A hand-cranked cord reel has a slip ring in its hollow spindle. The ring's rotor must turn with the reel, and this part makes it do so. The rotor runs in its own small bearings, which must carry none of the reel's weight.

Datum: the reel's axis. The rotor is 7.8 mm across and wears a rubber grommet, whose groove fits a 10 mm hole in 1.5 mm sheet. On the reel a round peg, 5 mm across and 6 mm high, stands 27 mm from the axis. The reel can wander up to 0.5 mm sideways on its spindle. Toward the peg, nothing may reach beyond 32 mm from the axis.

The only load is the drag of the brushes, in both directions. A few degrees of lost motion do no harm. It works indoors, inside the drum; 100 a year.

The torque is tiny; what matters is that the reel never rests its weight on the rotor. A fork round the peg sees to that, if its gap is larger than the reel's wander. A single peg still pushes the rotor sideways with the brushes' drag, but on an arm of 27 mm that is only about 0.4 N for each 0.01 N m. The slot is 7 mm wide for the 5 mm peg, so there is 1 mm on each side, twice the 0.5 mm of wander. The slot's closed end stays 2 mm from the peg, and its other end is open. The price is 1/27 rad, about 2° of lost motion each way.

The grommet sets the sheet at 1.5 mm and the hole at 10 mm. A disc 22 mm across leaves 6 mm of metal round that hole. From it a tail 15 mm wide reaches 31 mm from the axis, which leaves two prongs 4 mm wide, with rounded corners.

It is flat aluminium sheet, laser-cut and tumbled, with no bends or threads.

CAD program (CadQuery, mm):

```python
"""Rotor driver."""

import cadquery as cq

DRIVER_D = 22
DRIVER_W = 15
DRIVER_L = 31
DRIVER_T = 1.5
PEG_R = 27
PEG_D = 5
FORK_PLAY = 1
GROMMET_HOLE = 10

slot_w = PEG_D + 2 * FORK_PLAY
slot_l = 2 * (DRIVER_L + FORK_PLAY - PEG_R) + slot_w

arm = (
    cq.Workplane("XY")
    .center(0, -DRIVER_L / 2)
    .rect(DRIVER_W, DRIVER_L)
    .extrude(DRIVER_T)
)
fork = (
    cq.Workplane("XY")
    .center(0, -DRIVER_L)
    .slot2D(slot_l, slot_w, 90)
    .extrude(DRIVER_T)
)

driver = (
    cq.Workplane("XY")
    .circle(DRIVER_D / 2)
    .extrude(DRIVER_T)
    .union(arm)
    .cut(fork)
    .edges("|Z")
    .edges("<Y")
    .fillet(1.5)
    .faces(">Z")
    .workplane(origin=(0, 0, 0))
    .hole(GROMMET_HOLE)
)

result = driver
```
